Output current leaves a battery through two studs that join the customer's cable lug to a conductor inside. Design the stud.

Depths are measured from the face on which the lug lies.
- It carries 100 A. An M6 screw clamps the lug, reaching 7 mm into the stud; another M6 bolt clamps the inner conductor, reaching up to 9 mm in. Both are tightened with up to 5 N m.
- The inner conductor lies at a depth of 35.5 mm.
- A plastic block holds the stud. It has a square seat, 14.2 mm wide with rounded corners, at a depth of 3 mm, and below that a 10.94 mm bore to a depth of 14.5 mm.
- Further down, the stud passes through a 13 mm hole in a circuit board without touching it.
- The stud must neither turn nor fall out before the bolts are in.
- We need 8,000 a year.

Current and a square head on a round stem suggest copper, cold headed from wire. The head is trimmed square, both ends are tapped M6, and the stud is tin plated so that the bolted contacts stay sound.

The head is 14 × 14 × 3 mm with 1.5 mm corners. It drops into the seat with 0.1 mm a side, and its flats take the torque of both bolts. The 11 mm stem is 0.06 mm larger than the bore, so it presses in and stays; a knurl rolled between 5 and 13 mm below the lug face adds grip. It passes the board with 1 mm all round.

Around an M6 thread the copper section is π/4 × (11² − 6²) = 67 mm², or 1.5 A/mm² at 100 A. The threads are 12 mm deep, more than either screw needs, and solid copper remains between them. A 0.5 mm chamfer at the foot leads the stem into the bore.

The part in OpenSCAD (millimetres):

```openscad
// Pole. A square head on a knurled stem, tapped M6 at both ends: the customer's lug on the head, the inner conductor under the stem.
// z = 0 is the foot of the stem; the face on which the lug lies is at z = POLE_L = 35.5.

$fn = 96;

POLE_HEAD = 14;
POLE_HEAD_H = 3;
POLE_D = 11;
POLE_TOP = 31;
POLE_CORNER = 1.5;
POLE_CHAMFER = 0.5;
POLE_TAP = 12;
BOARD_TOP = 11;
POWER_T = 2;
POWER_BACK = BOARD_TOP - POWER_T;
TAP_RUNOUT = 1.5;
INLET_H = 13.5;
POLE_FOOT = POWER_BACK - INLET_H;
POLE_L = POLE_TOP - POLE_FOOT;
eps = 0.01;

module stem() {
    // the knurl is left plain
    rotate_extrude()
        polygon([
            [0, 0],
            [POLE_D / 2 - POLE_CHAMFER, 0],
            [POLE_D / 2, POLE_CHAMFER],
            [POLE_D / 2, POLE_L],
            [0, POLE_L]
        ]);
}

module head() {
    translate([0, 0, POLE_L - POLE_HEAD_H])
        linear_extrude(POLE_HEAD_H)
            offset(r = POLE_CORNER)
                square(POLE_HEAD - 2 * POLE_CORNER, center = true);
}

// M6, going up from z = 0
module tap() {
    translate([0, 0, -eps]) {
        cylinder(d = 6, h = POLE_TAP + eps);
        cylinder(d = 5, h = POLE_TAP + TAP_RUNOUT + eps);
    }
}

difference() {
    union() {
        stem();
        head();
    }
    translate([0, 0, POLE_L]) mirror([0, 0, 1]) tap();
    tap();
}
```
